We need the body of a small four-jaw lathe chuck, 3,000 a year. Heights are from its back face, radii from the spindle axis.

- Adapter: flange 80 mm across, which the rim matches; spigot 55 mm by 3 mm high; four M6 screws on a 66 mm circle, midway between the jaws, reaching 10 mm in. Bar of 19 mm passes through.
- Four radial screws, 14.95 mm across, at height 21, from radius 12 to 39.
- Above each, a sliding jaw 14.96 mm wide, underside at 26.3. Its flank grooves run from 31.98 to 38.52, with an 8 mm web between. Its lowest step is at 45.5. Jaws enter at the rim.
- Four thrust plugs at radius 23, pressed in from the back: 16.02 mm across, then 14.02 mm above a shoulder at 9.5. Each passes up to 4.7 kN radially.

Users preset the jaws by eye. Expect coolant and swarf.

The plugs decide the material. I estimate that their thrust puts up to 240 MPa on the edges of their seats, about where a common grey iron breaks, and the press fit adds to it. Ductile iron EN-GJS-600-3 yields at 370 MPa. It is sand cast, turned, drilled and slotted, then ground on face, rim and guides.

Each 15 mm screw bore is reamed while the metal round it is whole. The slot then opens its top, leaving about 264 degrees of wall, so the screw can't lift out.

The slot has a 15 mm mouth that guides the jaw sideways and two ribs, 6.5 mm high and 9 mm apart, that stop it tipping. The undercut is 16 mm wide, so it doesn't touch the jaw. Rib ends at the rim are chamfered to lead the jaw in.

The face is at 42 mm, 3.5 mm below the jaw's lowest step. Three V-grooves in it are the setting rings. The plug seats notch the 55 mm recess, which still locates on four arcs.

The model, in CadQuery:

```python
"""Body."""

import math

import cadquery as cq

BODY_D, BODY_H = 80, 42
FACE_CHAMFER, BACK_CHAMFER = 1.5, 1
BORE_D = 22
RECESS_D, RECESS_H = 55, 3.5  # short cylindrical mount of the JB/T 6566 series, 55 H7
BOLT_CIRCLE, BOLT_D, BOLT_DEPTH = 66, 6, 12  # 4 x M6 of the same mount
TAP_DRILL_D, TAP_DRILL_DEPTH = 5, 16  # ends flat, without the drill's point
MOUTH_CHAMFER = 0.5  # on the recess and the bore
RING_RADII, RING_DEPTH = (17, 24.5, 32), 1  # V-shaped setting rings
JAWS = 4
AXIS_Z, SEAT_D, SEAT_CHAMFER = 21, 15, 0.4  # the screws' plain bores
SLOT_W, RIB_GAP, UNDERCUT_W = 15, 9, 16
UNDERCUT_Z, RIB_LOW, RIB_HIGH = 5, 11, 17.5
RIB_CHAMFER, RIB_LEAD_IN = 0.8, 0.5  # at the rim: on the upright edge, and above and below
FORK_AT, HEAD_HOLE_D, SHANK_HOLE_D = 23, 16, 14  # H6; the recess locates on the four arcs between these holes
FORK_STOP_Z, STOP_CHAMFER = 9.5, 0.3  # the step that the head is pressed against

r, bore_r, recess_r = BODY_D / 2, BORE_D / 2, RECESS_D / 2

profile = [
    (recess_r + MOUTH_CHAMFER, 0),
    (r - BACK_CHAMFER, 0),
    (r, BACK_CHAMFER),
    (r, BODY_H - FACE_CHAMFER),
    (r - FACE_CHAMFER, BODY_H),
]
for ring in reversed(RING_RADII):
    profile += [(ring + RING_DEPTH, BODY_H), (ring, BODY_H - RING_DEPTH), (ring - RING_DEPTH, BODY_H)]
profile += [
    (bore_r, BODY_H),
    (bore_r, RECESS_H + MOUTH_CHAMFER),
    (bore_r + MOUTH_CHAMFER, RECESS_H),
    (recess_r, RECESS_H),
    (recess_r, MOUTH_CHAMFER),
]
body = cq.Workplane("XZ").polyline(profile).close().revolve(360, (0, 0, 0), (0, 1, 0))


def from_axis(edge):
    center = edge.Center()
    return math.hypot(center.x, center.y)


# Screw bores, chamfered at the rim
slot_planes = [cq.Plane.named(name, (0, 0, AXIS_Z)) for name in ("YZ", "XZ")]
for plane in slot_planes:
    body = body.cut(cq.Workplane(plane).circle(SEAT_D / 2).extrude(BODY_D, both=True))
body = (
    body.edges()
    .filter(lambda e: e.geomType() == "BSPLINE" and from_axis(e) > r - 5)
    .chamfer(SEAT_CHAMFER)
)

# Jaw slots, with ribs whose ends lead the jaw in
for plane in slot_planes:
    for width, low, high in (
        (UNDERCUT_W, UNDERCUT_Z, RIB_LOW),
        (RIB_GAP, RIB_LOW, RIB_HIGH),
        (SLOT_W, RIB_HIGH, BODY_H - AXIS_Z),
    ):
        body = body.cut(
            cq.Workplane(plane)
            .center(0, (low + high) / 2)
            .rect(width, high - low)
            .extrude(BODY_D, both=True)
        )
rib_z = AXIS_Z + (RIB_LOW + RIB_HIGH) / 2
body = (
    body.edges("|Z")
    .filter(lambda e: abs(e.Center().z - rib_z) < 1 and from_axis(e) > r - 1)
    .chamfer(RIB_CHAMFER)
)
body = (
    body.edges("%CIRCLE")
    .filter(lambda e: AXIS_Z + RIB_LOW - 1 < e.Center().z < AXIS_Z + RIB_HIGH + 1)
    .filter(lambda e: abs(e.radius() - r) < 0.01)
    .chamfer(RIB_LEAD_IN)
)

# Fork seats and mounting threads, from the back
forks = cq.Workplane("XY").polarArray(FORK_AT, 0, 360, JAWS)
body = body.cut(forks.circle(HEAD_HOLE_D / 2).extrude(FORK_STOP_Z))
body = body.cut(forks.circle(SHANK_HOLE_D / 2).extrude(AXIS_Z))
body = (
    body.edges("%CIRCLE")
    .filter(lambda e: abs(e.Center().z - FORK_STOP_Z) < 0.1)
    .filter(lambda e: abs(e.radius() - SHANK_HOLE_D / 2) < 0.01)
    .chamfer(STOP_CHAMFER)
)
bolts = cq.Workplane("XY").polarArray(BOLT_CIRCLE / 2, 45, 360, JAWS)
body = body.cut(bolts.circle(BOLT_D / 2).extrude(BOLT_DEPTH))
body = body.cut(bolts.circle(TAP_DRILL_D / 2).extrude(TAP_DRILL_DEPTH))

result = body
```
